In a bench micro motor, a piezoelectric plate shakes straight up and down, and a loose steel ball is the rotor. This part stands on the plate and makes the ball turn.

- Lower end: stands square on the plate's flat top electrode, and is fixed there by a fillet of epoxy round its outside, 0.15 mm high and 0.54 mm across.
- Upper end: carries a 0.3 mm ball, keeps it centred on the vertical axis and turns it one way.
- Magnets pull the ball down with 0.5 mN. Dry friction is about 0.3.
- Torque at start 13 nNm; speed without load 135 rad/s.
- The drive is a single sine signal, 1 MHz at most. The plate moves only about 4 nm each way.
- Part and seated ball together: at most 1.5 mm above the plate and 0.6 mm across.
- Dry room air, no lubricant.
- Ten a year. The workshop's laser cuts flat stock only, with slits no finer than 0.08 mm.

The plate only pushes up and down, so the part itself has to make the twist, and it must run near resonance, where twist and stretch fall out of step and the rim runs round a small ellipse. A thin tube with helical slots does both. I make it 0.985 mm long. The epoxy grips the lowest 0.15 mm, slots included, and leaves at least 0.835 mm free: unslotted, that would first twist at 3,100 m/s / (4 x 0.835 mm) = 930 kHz at most, and slots lower that, so it stays under 1 MHz.

The 0.200 mm bore seats the ball on its edge, at 0.1 mm radius. The rim slips at 0.3 x 0.5 mN / cos 42° x 0.1 mm = 20 nNm, above the 13 needed.

Two right-handed slots, 0.028 mm wide with a 0.44 mm lead, face each other, so the tube twists without leaning to one side. They stop 0.036 mm from each end and leave closed rings for foot and seat.

The workshop's laser can't cut this, and nor can a lathe tool: a chip 0.028 mm wide and only 0.001 mm thick takes about 0.2 N in stainless steel, and the ribbons between the slots safely bear 0.03 N. So drawn 304 tube is skimmed to 0.241 mm, on a pin that supports the 0.02 mm wall, and goes out to a stent cutter, whose femtosecond laser cuts slits of about 0.02 mm in tube. A wire in the bore shields the far wall from the beam.

The model, in build123d:

```python
"""Stator."""

import math
from build123d import *

TUBE_D, TUBE_BORE, TUBE_L = 0.241, 0.2, 0.985
SLOTS = 2
SLOT_W = 0.028  # square to the helix
SLOT_LEAD, SLOT_L = 0.44, 0.88
END_RING = (TUBE_L - SLOT_L) / 2
HELIX_ANGLE = math.atan(SLOT_LEAD / (math.pi * TUBE_D))
SLOT_AXIAL_W = SLOT_W / math.cos(HELIX_ANGLE)

mean_r, wall = (TUBE_D + TUBE_BORE) / 4, (TUBE_D - TUBE_BORE) / 2
with BuildPart() as half_turn:
    with BuildLine() as path:
        Helix(SLOT_LEAD, SLOT_LEAD / 2, mean_r)
    with BuildSketch(Plane.XZ):
        with Locations((mean_r, 0)):
            Rectangle(2 * wall, SLOT_AXIAL_W)
    sweep(path=path.line, is_frenet=True)
with BuildPart() as stator:
    with BuildSketch():
        Circle(TUBE_D / 2)
        Circle(TUBE_BORE / 2, mode=Mode.SUBTRACT)
    extrude(amount=TUBE_L)
    for k in range(round(2 * SLOT_L / SLOT_LEAD)):
        with Locations((0, 0, END_RING + k * SLOT_LEAD / 2)), PolarLocations(0, SLOTS, start_angle=180 * k):
            add(half_turn.part, mode=Mode.SUBTRACT)

result = stator.part
```
